How far a gripper's needles come out depends on where its piston stops. This part is that stop. It screws up and down around the piston rod and closes the top of the cylinder. Heights are from the gripper's foot.

- Stop face: adjustable from 10.9 to 15.4; it takes 79 N from a 10 mm piston face.
- Housing: 12 mm bore to 15.5, then 11 mm to 22.6, then an M10 x 0.5 thread to 27. The end of the 11 mm bore must limit upward travel.
- Return air enters the 12 mm bore from the side and must reach the whole piston at once.
- Rod: 4.97 mm, to be guided and sealed at 7 bar.
- A thumbwheel turns it through an 8.1 mm hexagon, at 29.5 to 34.8. Above is a 9.5 mm room, up to 36.3.
- 500 a year.

Brass runs well in an aluminium thread that is turned often, and it cuts fast. Thread, land and nose are turned in one chucking, so they share an axis.

From below come a 10 mm nose, 4.6 mm long, that leaves the air 1 mm all round in the 12 mm bore; a 10.92 mm land with a 9 x 1 O-ring, thin so that a thumb can still turn it; the thread; and an 8 mm hexagon 6.7 mm long, which stays in the wheel at every setting. With the stop at its highest, the land meets the end of its bore.

The nose holds a pressed-in 5 x 8 x 4 bronze bush, with a 5 x 1 rod seal behind it. A vent 1.5 mm wide and 0.3 mm deep crosses the stop face. Without it, return air would start on the ring between 10 and 12 mm, 35 mm², instead of on 94 mm².

The part in build123d (millimetres):

```python
"""Stop sleeve. Its stop face lies on z = 0, not the gripper's foot; the hexagon points up."""

from math import radians, tan
from build123d import *

DRILL_POINT = 140
LEAD_IN = 0.3
BORE_D = 12
SLEEVE_SEAT_D = 11
BORE_PLAY = 0.08
STOP_FACE_D = 10
SLEEVE_THREAD = 10
SLEEVE_NOSE_H, SLEEVE_THREAD_TOP, SLEEVE_H = 4.6, 13.8, 20.5
SLEEVE_LAND_D, SLEEVE_LAND_H, SLEEVE_LAND_CHAMFER = SLEEVE_SEAT_D - BORE_PLAY, 2.6, 0.15
SLEEVE_GROOVE_D = 9.35
SLEEVE_GROOVE_W = 1.3
SLEEVE_RELIEF_D, SLEEVE_RELIEF_W = 9.2, 0.9
SLEEVE_HEX, SLEEVE_HEX_D, SLEEVE_HEX_LEAD, SLEEVE_BORE_D = 8, 9, 0.5, 5.2
VENT_W, VENT_DEPTH = 1.5, 0.3  # lets the return air onto the whole piston while it lies on the nose
BUSH_SEAT_D, BUSH_SEAT_DEPTH = 8, 4.1
ROD_GLAND_D = 6.6
ROD_GLAND_W = 1.4
SLEEVE_FLANGE_TOP = SLEEVE_NOSE_H + SLEEVE_LAND_H
ON_BASE = (Align.CENTER, Align.CENTER, Align.MIN)


def half_section(*points):
    """The half section of a round piece, from (diameter, z) corners."""
    with BuildSketch(Plane.XZ) as section:
        Polygon(*[(d / 2, z) for d, z in points], align=None)
    return section.sketch


def cone_depth(d):
    return d / 2 / tan(radians(DRILL_POINT / 2))


def drilling(*steps, mouth=0, pointed=False):
    """The room of a hole that runs down from z = 0 in (diameter, depth) steps, with a countersunk mouth."""
    first = steps[0][0]
    points, top = [(0, 0)], 0
    if mouth:
        points.append((mouth, 0))
        top = (mouth - first) / 2
    for d, depth in steps:
        points += [(d, -top), (d, -depth)]
        top = depth
    points.append((0, -top - pointed * cone_depth(steps[-1][0])))
    with BuildPart() as room:
        revolve(half_section(*points), Axis.Z)
    return room.part


def seal_land(z, d, height, groove_d, groove_w, edge):
    """Corners of a land that runs in a bore, with its O-ring groove, from z upward."""
    lip = (height - groove_w) / 2
    low, high, top = z + lip, z + height - lip, z + height
    return [(d - 2 * edge, z), (d, z + edge), (d, low), (groove_d, low), (groove_d, high), (d, high), (d, top - edge), (d - 2 * edge, top)]


thread_foot = SLEEVE_FLANGE_TOP + SLEEVE_RELIEF_W
with BuildPart() as sleeve:
    revolve(half_section(
        (0, 0), (STOP_FACE_D, 0), (STOP_FACE_D, SLEEVE_NOSE_H),
        *seal_land(SLEEVE_NOSE_H, SLEEVE_LAND_D, SLEEVE_LAND_H, SLEEVE_GROOVE_D, SLEEVE_GROOVE_W, SLEEVE_LAND_CHAMFER),
        (SLEEVE_RELIEF_D, SLEEVE_FLANGE_TOP), (SLEEVE_RELIEF_D, thread_foot), (SLEEVE_THREAD, thread_foot),
        (SLEEVE_THREAD, SLEEVE_THREAD_TOP - (SLEEVE_THREAD - SLEEVE_HEX_D) / 2), (SLEEVE_HEX_D, SLEEVE_THREAD_TOP),
        (SLEEVE_HEX_D, SLEEVE_H - SLEEVE_HEX_LEAD), (SLEEVE_HEX_D - 2 * SLEEVE_HEX_LEAD, SLEEVE_H), (0, SLEEVE_H)), Axis.Z)
    with BuildSketch(Plane.XY.offset(SLEEVE_THREAD_TOP)):
        Circle(SLEEVE_THREAD)
        RegularPolygon(SLEEVE_HEX / 2, 6, major_radius=False, mode=Mode.SUBTRACT)
    extrude(amount=SLEEVE_H, mode=Mode.SUBTRACT)
    with Locations(Rotation(180, 0, 0)):
        add(drilling((BUSH_SEAT_D, BUSH_SEAT_DEPTH), (ROD_GLAND_D, BUSH_SEAT_DEPTH + ROD_GLAND_W), (SLEEVE_BORE_D, SLEEVE_H),
                     mouth=BUSH_SEAT_D + 2 * LEAD_IN), mode=Mode.SUBTRACT)
    Box(BORE_D, VENT_W, VENT_DEPTH, align=ON_BASE, mode=Mode.SUBTRACT)

result = sleeve.part
```
